Inside a robot's wrist, a right-angle gear sits on the end of a short shaft that runs at up to 5,000 rpm. The shaft has two 6001 bearings (12 × 28 × 8), tight on the shaft and held apart by a 14 mm spacer, 16 across, between their inner rings. We need the piece that carries both bearings, so that shaft and gear go in and out as one unit. It enters a 44 mm bore in the aluminium wrist and rests on a 0.5 mm shim, 47 inside and 66 outside, which sets the gear's mesh. Six M4 threads lie under the shim on a 56 mm circle. Measured from the shim's upper face, the gear-side bearing must end 25 mm down the bore; above the face there is room 70 across and 30 high. The teeth push with about 160 N at worst. Make 400 a year.

Gear mesh depends on where this piece holds the shaft, so the bearing seats and the spigot must share one axis. It is turned from C45 in two chuckings, one for each seat, and the flange is drilled on the mill. Steel grows with the bearing rings, so a fine fit stays the same when the wrist warms up.

Both seats are 28.01 mm: the outer rings slide in, since the inner ones are tight. Between them stands a rib with a 24 mm bore, 4 mm clear of the spacer all round. The rib is 13.9 long against the spacer's 14, which gives the shaft 0.1 mm of end float and keeps the bearings from being squeezed.

The spigot is 43.96 across and 25 long, so its end is flush with the gear-side bearing. The flange matches the shim at 66 mm and is 5 thick, with six 4.5 mm holes. About 8 mm of wall is left round the bearings, far more than 160 N needs.

The part in CadQuery (millimetres):

```python
"""J6 cartridge: carries both bearings. z = 0 is its end toward the gear; the shim's upper face lies at z = 25."""

import cadquery as cq

CLEARANCE = 4.5  # M4
LEAD_IN = 0.5
SLIP = 0.04  # comes off a made spigot or a shaft that slides into its seat
SEAT_6001 = 28.01
END_FLOAT = 0.1

CARTRIDGE_D = 44
FLANGE_D = 66
BORE_D = 24
SHIM_Z = 25
LENGTH = 30
LOWER_SEAT_Z = 8
UPPER_SEAT_Z = 22 - END_FLOAT
BOLT_CIRCLE = 56

spigot_r = (CARTRIDGE_D - SLIP) / 2
flange_r = FLANGE_D / 2
seat_r = SEAT_6001 / 2
bore_r = BORE_D / 2

# (radius, z) up the outside, then down the bore
profile = [
    (spigot_r - LEAD_IN, 0),
    (spigot_r, LEAD_IN),
    (spigot_r, SHIM_Z),
    (flange_r - LEAD_IN, SHIM_Z),
    (flange_r, SHIM_Z + LEAD_IN),
    (flange_r, LENGTH - LEAD_IN),
    (flange_r - LEAD_IN, LENGTH),
    (seat_r + LEAD_IN, LENGTH),
    (seat_r, LENGTH - LEAD_IN),
    (seat_r, UPPER_SEAT_Z),
    (bore_r + LEAD_IN, UPPER_SEAT_Z),
    (bore_r, UPPER_SEAT_Z - LEAD_IN),
    (bore_r, LOWER_SEAT_Z + LEAD_IN),
    (bore_r + LEAD_IN, LOWER_SEAT_Z),
    (seat_r, LOWER_SEAT_Z),
    (seat_r, LEAD_IN),
    (seat_r + LEAD_IN, 0),
]

cartridge = cq.Workplane("XZ").polyline(profile).close().revolve(360, (0, 0), (0, 1))

bolt_holes = (
    cq.Workplane("XY", origin=(0, 0, SHIM_Z))
    .polarArray(BOLT_CIRCLE / 2, 30, 360, 6)
    .circle(CLEARANCE / 2)
    .extrude(LENGTH - SHIM_Z)
)

result = cartridge.cut(bolt_holes)
```
